A robot's wrist hangs on a pivot and is kept level by a link above it. This plate closes the wrist's near side and ties the two together. Datum: pivot axis; x forward, y up, z outward from the plate's inner face, in mm.

- Pivot: the 17 mm end of a shaft, reaching z = 4.5. The forearm's tip, radius 20, turns 1 mm inside the inner face.
- Wrist body, against the inner face: M3 threads at (25.5, 31), (84, -2), (88, 75) and (57, 70); 4 mm dowels, standing out 4, at (80, -14) and (72, 64).
- Wrist motor's adapter, 64 across, its axis at x = 50, z = -22: against the plate's lower edge at y = -25. Its tenon, 3 high, fits between this plate's inner face and the far plate's.
- Link at (54.9, 123.3): eye 14 wide, radius 21, middle at z = 24. It leaves backward, anywhere from 32.5° below level to 81.5° above. Pin and bush 13, from z = 10 to 38; they clamp the eye's bearings, not the fork. The bush's flange, 16 across, rests on the fork's inner side at z = 10; the pin's head, 20 across and 2.5 thick, ends flush at z = 38.
- Link load 200 N.
- 100 needed yearly.

The link runs 24 mm outside the face that bolts to the wrist, so the plate has to step outward. I let it flare: 8 mm thick at the pivot, then curving out to a fork 28 mm wide. It is milled from one block of 6061-T6 and anodised, so no joint can slip between pivot and link.

The link's force acts 20 mm outside the plate's own middle. Across a neck at least 35 mm wide and 8 mm thick that is 200 × 20 / 373 = 11 MPa.

The fork's slot is 15 mm wide and its floor is 23 mm from the pin, 2 mm clear of the eye. The pivot's socket is 5 mm deep and blind, so the outside stays closed. Four M3 screws sit in pockets with 4 mm of metal under their heads, and two blind dowel holes hold the pivot in line.

The part in CadQuery (millimetres):

```python
"""Near wrist side. Here z counts from the wrist's middle plane, so the plate's inner face lies at z = 22."""

import math
import cadquery as cq


def polar(radius, angle, start=(0, 0)):
    return (start[0] + radius * math.cos(math.radians(angle)), start[1] + radius * math.sin(math.radians(angle)))


APEX, APEX_ANGLE = 135, 66
APEX_PIN = polar(APEX, APEX_ANGLE)
LEAD = -0.5
BEVEL = 1.5
CLEAR = {3: 3.4, 4: 4.5, 5: 5.5, 6: 6.6, 8: 9}
COUNTERBORE = {3: 6.2, 4: 7.5, 5: 9, 6: 11, 8: 15}
SMALL_DOWEL = 4
CLEVIS_W = 28
CLEVIS_GAP = 15
PIN_HEAD = 20
PIN_HEAD_T = 2.5
PIN_SHOULDER = 13
HEAD_ROOM = 0.2
LINK_CLEVIS = 32
WRIST_EAR = 22
WRIST_SLOT = (-40, 23)
WRIST_IN, WRIST_OUT, WRIST_LOBE = 22, 30, 25
WRIST_JOURNAL = 17
WRIST_SOCKET = 5
WRIST_FRONT, WRIST_NECK, WRIST_BACK = ((85, -25), (97, 55)), ((53, 91), (54, 76)), (28, 43)
FLARE_TILT, FLARE, INNER_FLARE = 15, (44, 78), (62, 86)
WRIST_SCREWS = [(25.5, 31), (84, -2), (88, 75), (57, 70)]
WRIST_DOWELS = [(80, -14), (72, 64)]


def reamed(d, depth):
    """A blind H7 hole for a dowel, up from the plate's inner face."""
    drill = d / 2 - 0.1
    tip = depth + 1 + drill / math.tan(math.radians(59))
    return (
        cq.Workplane("XZ", origin=(0, 0, WRIST_IN))
        .polyline([(0, 0), (d / 2, 0), (d / 2, depth), (drill, depth), (drill, depth + 1), (0, tip)])
        .close()
        .revolve(360, (0, 0), (0, 1))
    )


def wrist_outline():
    brow, nape, lobe = polar(WRIST_EAR, 25, APEX_PIN), polar(WRIST_EAR, 228, APEX_PIN), polar(WRIST_LOBE, 110)
    outline = (
        cq.Workplane("XY")
        .moveTo(0, -WRIST_LOBE)
        .lineTo(*WRIST_FRONT[0])
        .threePointArc(WRIST_FRONT[1], brow)
        .threePointArc(polar(WRIST_EAR, 120, APEX_PIN), nape)
        .threePointArc(*WRIST_NECK)
        .threePointArc(WRIST_BACK, lobe)
        .threePointArc((-WRIST_LOBE, 0), (0, -WRIST_LOBE))
        .close()
    )
    plan = cq.Face.makeFromWires(outline.val())
    return plan.fillet2D(20, [v for v in plan.Vertices() if v.Y > 0])


def flared_plate():
    """A side plate flares out to its clevis, and its outer face is bevelled all round."""
    outer = LINK_CLEVIS + CLEVIS_W
    middle = (sum(FLARE) / 2, (WRIST_OUT + outer) / 2)
    inner_middle = (sum(INNER_FLARE) / 2, (WRIST_IN + LINK_CLEVIS) / 2)
    tilted = cq.Plane(
        origin=(0, 0, 0),
        xDir=(*polar(1, FLARE_TILT + 90), 0),
        normal=(*polar(1, FLARE_TILT), 0),
    )
    flare = (
        cq.Workplane(tilted)
        .moveTo(-70, WRIST_OUT)
        .lineTo(FLARE[0], WRIST_OUT)
        .tangentArcPoint(middle, relative=False)
        .tangentArcPoint((FLARE[1], outer), relative=False)
        .lineTo(150, outer)
        .lineTo(150, LINK_CLEVIS)
        .lineTo(INNER_FLARE[1], LINK_CLEVIS)
        .tangentArcPoint(inner_middle, relative=False)
        .tangentArcPoint((INNER_FLARE[0], WRIST_IN), relative=False)
        .lineTo(-70, WRIST_IN)
        .close()
        .extrude(150, both=True)
    )
    block = cq.Solid.extrudeLinear(wrist_outline(), cq.Vector(0, 0, outer))
    plate = cq.Workplane(obj=block).intersect(flare)
    edges = [edge for face in plate.faces().vals() if face.normalAt().z > 0.01 for edge in face.Edges()]
    rim = [edge for edge in edges if sum(edge.isSame(other) for other in edges) == 1]
    return plate.newObject(rim).chamfer(BEVEL)


def wrist_side():
    way, distance = WRIST_SLOT
    slot = (
        cq.Workplane(
            cq.Plane(
                origin=(*APEX_PIN, LINK_CLEVIS + CLEVIS_W / 2),
                xDir=(*polar(1, way), 0),
                normal=(0, 0, 1),
            )
        )
        .center((distance - 30) / 2, 0)
        .box(distance + 30, 80, CLEVIS_GAP)
    )
    journal = (
        cq.Workplane("XZ", origin=(0, 0, WRIST_IN))
        .polyline([
            (0, 0),
            (WRIST_JOURNAL / 2 - LEAD, 0),
            (WRIST_JOURNAL / 2, -LEAD),
            (WRIST_JOURNAL / 2, WRIST_SOCKET),
            (0, WRIST_SOCKET),
        ])
        .close()
        .revolve(360, (0, 0), (0, 1))
    )
    side = (
        flared_plate()
        .cut(slot)
        .copyWorkplane(cq.Workplane("XY", origin=(0, 0, LINK_CLEVIS + CLEVIS_W)))
        .pushPoints([APEX_PIN])
        .cboreHole(PIN_SHOULDER, PIN_HEAD + 0.5, PIN_HEAD_T + HEAD_ROOM)
        .cut(journal)
        .copyWorkplane(cq.Workplane("XY", origin=(0, 0, WRIST_IN + 4 + 15)))
        .pushPoints(WRIST_SCREWS)
        .cboreHole(CLEAR[3], COUNTERBORE[3], 15)
    )
    for x, y in WRIST_DOWELS:
        side = side.cut(reamed(SMALL_DOWEL, 4.5).translate((x, y, 0)))
    return side


result = wrist_side()
```
